- One of two uprights that hold an instrument rail in front of a field robot.
- Datum: the deck's top face, 1,195 mm above the ground.
- It stands on a solid aluminium foot, 25 mm wide and 20 mm high.
- At the top a 25 mm square aluminium arm runs forward from its front face, with its middle 705 mm above the datum and its top flush with the post's. A diagonal tube meets the same face lower down.
- The rail lies 300 mm ahead of the post.
- Load: 25 N at the rail, with jolts of 3 g vertically and 1 g fore and aft.
- Rain and frost; the top end stays open.
- 40 a year.

The post matches its neighbours: 25 mm square tube, flush with the foot below and the arm above, so the welds run on flat faces. Its length follows from them. It starts on the foot at 20 mm and ends at the arm's top, 717.5 mm, which makes 697.5 mm.

A 2 mm wall is enough. The jolts give 75 x 0.3 + 25 x 0.685 = 40 N m at the foot, and on a section modulus of 1,308 mm³ that is 30 MPa. Welded 6063-T6 stands about 65.

Rain falls in at the open top and the foot closes the bottom, so standing water could freeze and split the tube. A 5 mm hole in the outer face, 10 mm above the foot, lets it out. The rest is two square saw cuts, and the aluminium stays bare.

The model, in build123d:

```python
"""Gantry post. Its x runs up from the ground, with the deck's top face at x = 1195; its z points to the outer face."""

import math
from collections import namedtuple
from build123d import *

Bore = namedtuple("Bore", "at along d depth kind", defaults=("drill",))  # kind: drill, ream, tap (blind) or tap through
Tube = namedtuple("Tube", "w h wall start end holes mitres", defaults=((), (0, 0)))  # along x; wall 0 is solid bar
FOOTED = (Align.CENTER, Align.CENTER, Align.MIN)
DOWN = (0, 0, -1)
PITCH = {3: 0.5, 4: 0.7, 5: 0.8, 6: 1, 8: 1.25, 10: 1.5, 16: 2}
WEEP, WEEP_UP = 5, 10  # drains of the tubes that rain gets into, and their height over a welded foot
DECK_UNDER = 1145
BEAM_H = 50
DECK_TOP = DECK_UNDER + BEAM_H
POST = 25
FOOT_T = 20
RAIL_Z = 1900


def tan(degrees):
    return math.tan(math.radians(degrees))


def facing(point, direction):
    return Plane(point, z_dir=direction).location


def drill(holes):
    for d, depth, kind in dict.fromkeys(hole[2:] for hole in holes):
        with Locations(*[facing(hole.at, hole.along) * Pos(0, 0, -0.5) for hole in holes if hole[2:] == (d, depth, kind)]):
            Cylinder(d / 2, depth + 0.5, align=FOOTED, mode=Mode.SUBTRACT)
            if kind == "tap":
                Cylinder(tap_drill(d) / 2, depth + 0.5 + 2 * PITCH[d], align=FOOTED, mode=Mode.SUBTRACT)
            if kind == "ream":
                with Locations((0, 0, depth + 0.5)):
                    Cone(d / 2, 0, 0.3 * d, align=FOOTED, mode=Mode.SUBTRACT)  # the drill's point


def tap_drill(d):
    return round(d - PITCH[d] + 0.01, 1)


def saw(tube):
    with Locations(((tube.start + tube.end) / 2, 0, 0)):
        Box(tube.end - tube.start + 4 * tube.w, tube.w, tube.h)
        if tube.wall:
            Box(tube.end - tube.start + 4 * tube.w, tube.w - 2 * tube.wall, tube.h - 2 * tube.wall, mode=Mode.SUBTRACT)
    for x, mitre, keep in zip((tube.start, tube.end), tube.mitres, (Keep.TOP, Keep.BOTTOM)):
        split(bisect_by=Plane((x, 0, 0), z_dir=(1, -tan(mitre), 0)), keep=keep)


GANTRY_POST = Tube(POST, POST, 2, DECK_TOP + FOOT_T, RAIL_Z + POST / 2, [Bore((DECK_TOP + FOOT_T + WEEP_UP, 0, POST / 2), DOWN, WEEP, 5)])  # drained

with BuildPart() as post:
    saw(GANTRY_POST)
    drill(GANTRY_POST.holes)

result = post.part
```
